Design the piece that holds a skimmer's tail pulley under its sliding bar. Datum: the bar's lower shoulder, z = 0, on the bar's axis.

The bar is 19.9 in diameter and ends in a tenon 4 wide, 19.9 long and 3 high, lengthwise to the pulley; it will be welded. The pulley is plastic, 44 in diameter and 59 long, and grows up to 0.5 in hot liquid. It turns on a 6 mm axle, 73 long, at z = -28, kept by a push-on clip at each end. The belt is 50.8 wide and passes 19 from the axis on both sides, so this piece must lie inside the loop.

A spring loads it downward with up to 99 N. Raking chips can knock the pulley endwise with 100 N. It lives in coolant at up to 60 °C. Yearly need: 1,500.

A folded U in 3 mm stainless 316 suits a piece with two arms and one back. It is laser cut and bent, and the axle holes are drilled in line so that the axle runs true.

The arms stand 61 mm apart inside. That gives the 59 mm pulley 2 mm of end play, and 1.5 mm when it has grown. Outside they measure 67 mm, so the 73 mm axle sticks out 3 mm at each end for its clip. The strip is 22 mm wide, which leaves 8 mm to each belt strand.

An endwise knock at the tip of one arm acts 37.5 mm below the middle of the back: 100 × 37.5 / 33 mm³ = 114 MPa. The spring adds 99 / 2 × 22 / 33 = 33 MPa, 0.7 of yield in all. A slot of 4.15 × 20.05 mm takes the bar's tenon and sets the direction for welding. The axle holes are 6.1 mm, and the arms' lower corners are rounded to 8 mm.

The model, in OpenSCAD:

```openscad
// Fork.

$fn = 96;

TENON_W = 4;
TENON_PLAY = 0.15;
BAR_D = 19.9;
FORK_T = 3;
FORK_W = 22;
FORK_SPAN = 67;
FORK_DROP = 28;
AXLE_HOLE = 6.1;
END_R = 8;
eps = 0.1;

// Points of a quarter arc that starts at the angle from.
function quarter(x, y, r, from) = [
    for (i = [0 : $fn / 4])
        let (a = from + i * 360 / $fn)
            [x + r * cos(a), y + r * sin(a)]
];

// Upright outline from bottom to top, with its two upper corners rounded.
module arch(width, bottom, top, r) {
    polygon(concat(
        [[-width / 2, bottom], [width / 2, bottom]],
        quarter(width / 2 - r, top - r, r, 0),
        quarter(r - width / 2, top - r, r, 90)
    ));
}

// Folded U, its back's outside at 0 and its legs down to ends; the inside radius is one thickness.
module channel(t, width, ends, length) {
    rotate([90, 0, 90])
        difference() {
            linear_extrude(height = length, center = true)
                arch(width, ends, 0, 2 * t);
            linear_extrude(height = length + 2 * eps, center = true)
                arch(width - 2 * t, ends - eps, -t, t);
        }
}

// Block that gives the legs their width and rounded ends.
module leg_outline() {
    rotate([-90, 0, 0])
        linear_extrude(height = FORK_SPAN + 2 * eps, center = true)
            arch(FORK_W, -eps, FORK_DROP + FORK_W / 2, END_R);
}

module fork() {
    difference() {
        intersection() {
            channel(FORK_T, FORK_SPAN, -FORK_DROP - FORK_W / 2 - eps, FORK_W + 2 * eps);
            leg_outline();
        }
        translate([0, 0, -FORK_T / 2])
            cube([TENON_W + TENON_PLAY, BAR_D + TENON_PLAY, FORK_T + 2 * eps], center = true);
        translate([0, 0, -FORK_DROP])
            rotate([90, 0, 0])
                cylinder(h = FORK_SPAN + 2 * eps, d = AXLE_HOLE, center = true);
    }
}

fork();
```
